- Floor and both side walls of a 3U battery pack for a 19-inch rack with a 450 mm opening. It lies on the rack's rails; the pack weighs 59 kg.
- Datum: x from the middle, y back from the rack ears' front face, z up from the underside.
- Four modules, 209 x 62.4 x 557 mm, are pushed in by hand, often askew, two wide and two high. Outer sides: x = ±212. The lower two slide on the floor.
- Shelves carry the upper two. Their outer flanges end at x = ±213.8, z 24 to 65.6, with pads 23.4 x 8.4 mm at y 136, 268, 400 and 532, z 36.5.
- The ears' bends need y 0 to 7 free.
- Top cover at z 130, bulkhead at y 558, rear panel at y 680. Fan air leaves partly sideways behind the bulkhead.
- 2,000 a year, too few for dies. Our tumbler takes 300 mm.

The base must guide modules as well as carry them, and one U of 1.2 mm galvanised sheet does both. It is turret-punched and bent, as 2,000 a year pay for no dies. At 680 mm it is too long for the tumbler, so the punched flat is brushed.

A width of 435 mm leaves 7.5 mm a side in the rack. The walls then stand 2.5 mm outside the shelves' flanges, so a channel 60 mm high is pressed inward to meet them. It also stiffens the wall and sinks the rivet heads. Windows of 24 x 9 mm place the shelves' pads to 0.3 mm.

Above the channel, six lances a side guide the upper module. Each is a 10.5° ramp that ends 0.7 mm from a centred module, so it straightens a skewed one. A seventh leads the lower module in.

The walls start at y 7, clear of the ears' bends. Behind the bulkhead, 78 holes of 4 mm a side let air out.

The model, in CadQuery:

```python
"""Base."""

import math

import cadquery as cq

LEFT, REAR, DOWN = (-1, 0, 0), (0, 1, 0), (0, 0, -1)
WIDTH, HEIGHT, DEPTH = 435, 130, 680
SHEET = 1.2
BEND = 2 * SHEET  # outside radius
OUT_X = WIDTH / 2
IN_X = OUT_X - SHEET
MID_Z = HEIGHT / 2
SIDE_FRONT_Y, SIDE_TOP_Z = 7, 129
FLANGE_FIX = 8.5
COVER_FIX_Z = HEIGHT - FLANGE_FIX
CHANNEL_Y, CHANNEL_Z, CHANNEL_DEPTH, CHANNEL_R = (66, 570), (13, 73), 2.5, 6
CHANNEL_X = IN_X - CHANNEL_DEPTH  # its face toward the bay
PAD_YS = [136 + 132 * k for k in range(4)]
PAD_Z = 36.5
PAD_L = 24
PAD_W = 9
LANCE_L, LANCE_W, LANCE_RISE, LANCE_PITCH = 20, 9, 10.5, 198  # each is one ramp, flat enough to straighten a skewed module
LANCE_ROOTS = [(y + LANCE_PITCH * k, z) for y, z in ((30, 111.5), (85, 88.5)) for k in range(3)]
LANCE_ROOTS += [(LANCE_ROOTS[0][0], 47)]  # leads the lower module past the shelf's flange
VENT_HOLE_D, VENT_PITCH, VENT_COLUMN = 4, 5.5, 4.8
SIDE_VENT_Y, SIDE_VENT_Z, SIDE_VENT_COUNT = 630, 75, (6, 13)
KEEPER_W = 11.6
KEEPER_Y = (0.3, 9.5)
MODULE_L = 557
BULKHEAD_Y = MODULE_L + SHEET
BAY_EARTH_XS = (29, 17)
BAY_EARTH_Y = 650
BOND_XS = (55, 120)
TRUNK_Y, TRUNK_TIE_XS = 591, (65, 25, -25, -65)  # the dividers slide in between the inner bridges
SINK_D = 4.7
SINK_HOLE_D = 3.4
RIVET_HOLE_D = 3.1
BRIDGE_L, BRIDGE_W, BRIDGE_H = 18, 4, 3  # for cable ties 2.5 wide
SPINE_RIVET_YS = [36, 44] + [108 + 90 * k for k in range(5)]
COVER_RIVET_YS, SHELF_RIVET_PITCH = [35 + 100 * k for k in range(6)], 12
BULKHEAD_RIVET_XS, BULKHEAD_RIVET_Y, BULKHEAD_RIVET_ZS = (-132, 0, 132), BULKHEAD_Y + FLANGE_FIX, (85, 108)
EAR_SCREW_Y, EAR_SCREW_ZS = 17, (-52, -24, 24, 52)
SERVICE_XS, PANEL_SCREW_Y, PANEL_SCREW_ZS = (-137, 0, 137), DEPTH - FLANGE_FIX, (22, 104)


def middle(pair):
    return (pair[0] + pair[1]) / 2


def span(pair):
    return pair[1] - pair[0]


def about(centre, size):
    return (centre - size / 2, centre + size / 2)


# Places on the sides, as (y, z)
SHELF_RIVETS = [(middle(pair), z) for pair in zip(PAD_YS, PAD_YS[1:]) for z in about(PAD_Z, SHELF_RIVET_PITCH)]
COVER_RIVETS = [(y, COVER_FIX_Z) for y in COVER_RIVET_YS]
BULKHEAD_SIDE_RIVETS = [(BULKHEAD_RIVET_Y, z) for z in BULKHEAD_RIVET_ZS]
EAR_SCREWS = [(EAR_SCREW_Y, MID_Z + z) for z in EAR_SCREW_ZS]
PANEL_SIDE_SCREWS = [(PANEL_SCREW_Y, z) for z in PANEL_SCREW_ZS]
COVER_SIDE_SCREWS = [(SIDE_VENT_Y, COVER_FIX_Z)]

# Places on the underside, as (y, x)
FOOT_RIVETS = [(y, FLANGE_FIX) for y in SPINE_RIVET_YS]
BULKHEAD_FOOT_RIVETS = [(BULKHEAD_RIVET_Y, x) for x in BULKHEAD_RIVET_XS]
KEEPER_RIVETS = [(middle(KEEPER_Y), SHEET + KEEPER_W / 2)]
PANEL_FOOT_SCREWS = [(PANEL_SCREW_Y, x) for x in SERVICE_XS]
BASE_STUDS = [(BAY_EARTH_Y, s * x) for s in (1, -1) for x in BAY_EARTH_XS]
BOND_STUDS = [(BAY_EARTH_Y, BOND_XS[0])]

side = cq.Workplane("YZ", origin=(OUT_X, 0, 0))
channel_back = cq.Workplane("YZ", origin=(CHANNEL_X + SHEET, 0, 0))
underside = cq.Workplane(cq.Plane((0, 0, 0), REAR, DOWN))


def pressing(x):
    """The channel's form with walls at 45 degrees, rising inward from x."""
    foot = cq.Sketch().rect(span(CHANNEL_Y), span(CHANNEL_Z)).vertices().fillet(CHANNEL_R + CHANNEL_DEPTH)
    plane = cq.Plane((x, middle(CHANNEL_Y), middle(CHANNEL_Z)), REAR, LEFT)
    return cq.Workplane(plane).placeSketch(foot).extrude(CHANNEL_DEPTH, taper=45)


# Right half: floor and side, bent from one sheet
base = (
    cq.Workplane("XZ")
    .moveTo(0, 0)
    .lineTo(OUT_X - BEND, 0)
    .tangentArcPoint((OUT_X, BEND), relative=False)
    .lineTo(OUT_X, SIDE_TOP_Z)
    .lineTo(IN_X, SIDE_TOP_Z)
    .lineTo(IN_X, BEND)
    .tangentArcPoint((OUT_X - BEND, SHEET), relative=False)
    .lineTo(0, SHEET)
    .close()
    .extrude(-DEPTH)
)

# room for the ear's bend and darts
base = base.cut(
    cq.Workplane("XY").box(BEND, SIDE_FRONT_Y, HEIGHT, centered=False).translate((OUT_X - BEND, 0, 0))
)

# Channel and its windows
base = base.union(pressing(IN_X)).cut(pressing(OUT_X))
windows = (
    cq.Workplane("YZ", origin=(CHANNEL_X, 0, 0))
    .pushPoints([(y, PAD_Z) for y in PAD_YS])
    .rect(PAD_L, PAD_W)
    .extrude(SHEET)
)
base = base.cut(windows)

# side guides
rise = math.radians(LANCE_RISE)
tip_x, tip_y = SHEET / 2 - LANCE_L * math.sin(rise), LANCE_L * math.cos(rise)
half_x, half_y = SHEET / 2 * math.cos(rise), SHEET / 2 * math.sin(rise)
lance = (
    cq.Workplane("XY")
    .polyline([(0, 0), (SHEET, 0), (tip_x + half_x, tip_y + half_y), (tip_x - half_x, tip_y - half_y)])
    .close()
    .extrude(LANCE_W / 2, both=True)
)
lance_slot = cq.Workplane("XY").box(SHEET, LANCE_L, LANCE_W, centered=(False, False, True))
for y, z in LANCE_ROOTS:
    base = base.cut(lance_slot.translate((IN_X, y, z))).union(lance.translate((IN_X, y, z)))

# Side holes; the vent's are staggered, in columns by rows
columns, rows = SIDE_VENT_COUNT
vent_holes = [
    (
        SIDE_VENT_Y + (c - (columns - 1) / 2) * VENT_COLUMN,
        SIDE_VENT_Z + (r + c % 2 / 2 - (rows - 0.5) / 2) * VENT_PITCH,
    )
    for c in range(columns)
    for r in range(rows)
]
base = (
    base.copyWorkplane(channel_back)
    .pushPoints(SHELF_RIVETS)
    .cskHole(RIVET_HOLE_D, SINK_D, 90, depth=SHEET)
    .copyWorkplane(side)
    .pushPoints(COVER_RIVETS + BULKHEAD_SIDE_RIVETS)
    .cskHole(RIVET_HOLE_D, SINK_D, 90, depth=SHEET)
    .copyWorkplane(side)
    .pushPoints(EAR_SCREWS + PANEL_SIDE_SCREWS + COVER_SIDE_SCREWS)
    .cskHole(SINK_HOLE_D, SINK_D, 90, depth=SHEET)
    .copyWorkplane(side)
    .pushPoints(vent_holes)
    .hole(VENT_HOLE_D, depth=SHEET)
)

base = base.mirror("YZ", union=True)

# Floor holes
base = (
    base.copyWorkplane(underside)
    .pushPoints(FOOT_RIVETS + BULKHEAD_FOOT_RIVETS + KEEPER_RIVETS)
    .cskHole(RIVET_HOLE_D, SINK_D, 90, depth=SHEET)
    .copyWorkplane(underside)
    .pushPoints(PANEL_FOOT_SCREWS)
    .cskHole(SINK_HOLE_D, SINK_D, 90, depth=SHEET)
    .copyWorkplane(underside)
    .pushPoints(BASE_STUDS + BOND_STUDS)
    .hole(4, depth=SHEET)
)

# Straps lanced up from the sheet: a cable tie goes under one
half = BRIDGE_L / 2
arch = [(-half, 0), (BRIDGE_H - half, BRIDGE_H), (half - BRIDGE_H, BRIDGE_H), (half, 0)]
strap = (
    cq.Workplane("XZ")
    .polyline([(x, z - SHEET) for x, z in arch] + arch[::-1])
    .close()
    .extrude(BRIDGE_W / 2, both=True)
)
strap_slot = cq.Workplane("XY").box(BRIDGE_L, BRIDGE_W, SHEET, centered=(True, True, False))
for x in TRUNK_TIE_XS:
    base = base.cut(strap_slot.translate((x, TRUNK_Y, 0))).union(strap.translate((x, TRUNK_Y, SHEET)))

result = base
```
